A toothed belt runs inside the left prong of a robot's wrist fork, and this cover keeps spatter and dust off it. It seats on the prong's 7 mm wide rim, about 430 mm long, with nine M4 threads at these places from the bend axis (forward, up): (−351, 100), (−222, 92), (−114, 69), (−42, 55), (52, −7), (−72, −29), (−142, −13), (−233, 9) and (−367, 22); two pulleys with 40 mm flanges, on the bend axis and at (−295, 63), stand 5.5 mm out past the rim. The cover may knock against fixtures, comes off for belt changes, and is needed 1,500 times a year.

A shallow tray with no undercut suits a permanent steel die, and 1,500 a year pays for one. So it is gravity die cast in A356, with 3° of draft. Then the joint face is milled and the screw seats are sunk.

The cover stands 12 mm out from the rim. Its wall is 4 mm thick, which leaves 8 mm inside and so 2.5 mm between the pulleys' ends and the wall. A thicker cover would only make the wrist wider among fixtures.

The edge follows the prong's outline with the same 7 mm rim, so the joint closes all round. One screw lies outside that outline, past the tip, and has its own small ear.

The other eight sit in 16 mm notches, 8 mm deep. Every screw has 4 mm of metal under its head, and the heads end 4 mm below the outer face, out of the way of most knocks. The outer edge is rounded to 5 mm.

The part in build123d (millimetres):

```python
"""Left fork cover.

X points forward, Y out of the prong and Z up. The bend axis lies at x = 1082, z = 0, and the prong's rim at y = 90.
"""

from collections import namedtuple
from functools import cache
from math import acos, atan2, cos, dist, pi, radians, sin, tan
from build123d import *

Holes = namedtuple("Holes", "kind side at spots d depth")  # kind: drill, ream, tap, or sink (a counterbore)
Seat = namedtuple("Seat", "side at spot d depth cored island", defaults=(0, 0))  # cored: the hole that is already there
Facing = namedtuple("Facing", "side at low high stock")  # leaves the face at `at` between two corners
Slots = namedtuple("Slots", "side at lines width depth")
Slit = namedtuple("Slit", "side at low high width")  # sawn in from the edge at `low`; its lower face lies at `at`


def polar(radius, angle, centre=(0, 0)):
    return centre[0] + radius * cos(radians(angle)), centre[1] + radius * sin(radians(angle))


UPPER_ARM = 1082
CENTRE = (0, 0)
PITCH = {3: 0.5, 4: 0.7, 5: 0.8, 6: 1, 8: 1.25, 10: 1.5, 12: 1.75, 16: 2}
TAP_DRILL = {3: 2.5, 4: 3.3, 5: 4.2, 6: 5, 8: 6.8, 10: 8.5, 12: 10.2, 16: 14}
CLEAR = {3: 3.4, 4: 4.5, 5: 5.5, 6: 6.6, 8: 9, 10: 11, 12: 13.5, 16: 18}
DRILL_POINT, TAP_RUN_OUT = 140, 2  # degrees; pitches
LEAD_IN = 0.5
STOCK = 2
PRONG_RIM = 90
COVER_OUT = 102
COVER_WALL = 4
PRONG_WALL = 7
PRONG = [(UPPER_ARM, 0, 51), (790, -194, 300), (732, 76, 30), (719, 32, 17), (770, -235, -250)]
PRONG_SPOTS = [(731, 100), (860, 92), (968, 69), (1040, 55), (1134, -7), (1010, -29), (940, -13), (849, 9), (715, 22)]
FORK_COVER_CUTS = {hand: {
    "joint face": Facing(inner, hand * PRONG_RIM, (698, -55), (1145, 110), STOCK),
    "screws": Holes("drill", inner, hand * PRONG_RIM, PRONG_SPOTS, CLEAR[4], 6),
    "screw notches": Holes("sink", outer, hand * COVER_OUT, PRONG_SPOTS, 16, 8),
} for hand, inner, outer in ((1, "-Y", "+Y"), (-1, "+Y", "-Y"))}
WAY = {"+X": Vector(1, 0, 0), "-X": Vector(-1, 0, 0), "+Y": Vector(0, 1, 0), "-Y": Vector(0, -1, 0), "+Z": Vector(0, 0, 1), "-Z": Vector(0, 0, -1)}


def plane(axis, at):
    return {"X": Plane.YZ.offset(at), "Y": Plane.XZ.offset(-at), "Z": Plane.XY.offset(at)}[axis]


def mount(side, at, spot=CENTRE, angle=0):
    """The place on a face, with z toward that side and x at the angle in the sketch."""
    sketch = plane(side[1], at)
    origin = sketch.from_local_coords(spot)
    return Plane(origin, sketch.from_local_coords(polar(1, angle, spot)) - origin, WAY[side]).location


def grown(circles, by):
    return [(u, v, r + by) for u, v, r in circles]


def tangents(circles):
    """Where an outline that wraps the circles meets each, crowns it and leaves it."""
    normals = [atan2(b[1] - a[1], b[0] - a[0]) - acos((a[2] - b[2]) / dist(a[:2], b[:2])) for a, b in zip(circles, circles[1:] + circles[:1])]
    arcs = []
    for (u, v, r), meets, leaves in zip(circles, normals[-1:] + normals, normals):
        swept = (leaves - meets) % (2 * pi) - (2 * pi if r < 0 else 0)
        arcs.append([(u + r * cos(meets + part * swept), v + r * sin(meets + part * swept)) for part in (0, 0.5, 1)])
    return arcs


def outline(circles):
    with BuildSketch() as sketch:
        if len(circles) == 1:
            with Locations(circles[0][:2]):
                Circle(circles[0][2])
        else:
            arcs = tangents(circles)
            with BuildLine():
                for circle, arc, following in zip(circles, arcs, arcs[1:] + arcs[:1]):
                    if circle[2]:
                        ThreePointArc(*arc)
                    Line(arc[2], following[0])
            make_face()
    return sketch.face()


def pad(axis, circles, start, end, edge=(0, 0), draft=0, mode=Mode.ADD):
    """An extrusion that narrows toward its end by the draft, with an edge radius at its start and its end."""
    with BuildPart() as feature:
        first = plane(axis, start) * outline(circles)
        if draft:
            loft([first, plane(axis, end) * outline(grown(circles, -abs(end - start) * tan(radians(draft))))], ruled=True)
        else:
            extrude(first, end - start, dir=WAY["+" + axis])
        for at, radius in zip((start, end), edge):
            if radius:
                fillet([e for e in feature.edges() if abs((e @ 0.5).dot(WAY["+" + axis]) - at) < 0.001], radius)
    add(feature.part, mode=mode)


def bosses(axis, spots, d, start, end, edge=(0, 0), draft=0, mode=Mode.ADD):
    with BuildPart() as boss:
        pad(axis, [(0, 0, d / 2)], start, end, edge, draft)
    add([Pos(plane(axis, 0).from_local_coords(spot)) * boss.part for spot in spots], mode=mode)


def bores(axis, spots, d, start, end, edge=(0, 0), draft=0):
    bosses(axis, spots, d, start, end, edge, draft, Mode.SUBTRACT)


def pilot_hole(holes):
    """Diameter and depth of what is drilled first."""
    if holes.kind == "tap":
        return TAP_DRILL[holes.d], holes.depth + TAP_RUN_OUT * PITCH[holes.d]
    return (round(holes.d - 0.2, 1), holes.depth + 1) if holes.kind == "ream" else (holes.d, holes.depth)


def machine(cuts, slant=Location()):
    """Takes the faces, seats, slots and holes of a list off the part, all at once; holes in a slanted face are given from its place."""
    chips = []
    for cut in cuts.values():
        axis = cut.side[1]
        if isinstance(cut, (Facing, Slit)):
            (u0, v0), (u1, v1), height = cut.low, cut.high, cut.width if isinstance(cut, Slit) else cut.stock + 1
            field = plane(axis, cut.at) * outline([(u0, v0, 0), (u1, v0, 0), (u1, v1, 0), (u0, v1, 0)])
            chips.append(Solid.extrude(field, WAY[cut.side] * height))
        elif isinstance(cut, Slots):
            slots = [plane(axis, cut.at) * outline([(*end, cut.width / 2) for end in line]) for line in cut.lines]
            chips += [Solid.extrude(slot, -WAY[cut.side] * cut.depth) for slot in slots]
        else:
            r = cut.d / 2
            if isinstance(cut, Seat):
                mouth = [(r, -LEAD_IN), (r + LEAD_IN, 0)] if has_lead_in(cuts, cut) else [(r, 0)]
                section, spots = [(cut.island / 2, 0), (cut.island / 2, -cut.depth), (r, -cut.depth), *mouth], [cut.spot]
            else:
                d, depth = pilot_hole(cut)
                point = 0 if cut.kind == "sink" else d / 2 / tan(radians(DRILL_POINT / 2))
                step = [(d / 2, -cut.depth), (r, -cut.depth)] if d < cut.d else []
                section, spots = [(0, 0), (0, -depth - point), (d / 2, -depth), *step, (r, 0)], cut.spots
            tool = Solid.revolve(Plane.XZ * outline([(*corner, 0) for corner in section]), 360, Axis.Z)
            chips += [slant * mount(cut.side, cut.at, spot) * tool for spot in spots]
    if chips:
        add(chips, mode=Mode.SUBTRACT)


def has_lead_in(cuts, seat):
    """Every seat that takes a bearing, seal, pilot or bush has a chamfered mouth."""
    return any(cut is seat and name.endswith("seat") for name, cut in cuts.items())


def belt_room(hand, start, end, edge, draft=0, boss=12):
    with BuildPart() as room:
        pad("Y", grown(PRONG, -PRONG_WALL), hand * start, hand * end, (0, edge), draft)
        bores("Y", PRONG_SPOTS, boss, hand * start, hand * end, draft=-draft)
    return room.part


@cache
def fork_cover_casting(hand):
    with BuildPart() as cover:
        pad("Y", PRONG, PRONG_RIM - STOCK, COVER_OUT, (0, 5), 3)
        bosses("Y", [PRONG_SPOTS[4]], 15, PRONG_RIM - STOCK, PRONG_RIM + 6, draft=3)
        add(belt_room(1, PRONG_RIM - 3, COVER_OUT - COVER_WALL, 2, 3, 21), mode=Mode.SUBTRACT)
        if hand < 0:
            mirror(about=Plane.XZ, mode=Mode.REPLACE)
    return cover.part


hand = 1

with BuildPart() as cover:
    add(fork_cover_casting(hand))
    machine(FORK_COVER_CUTS[hand])

result = cover.part
```
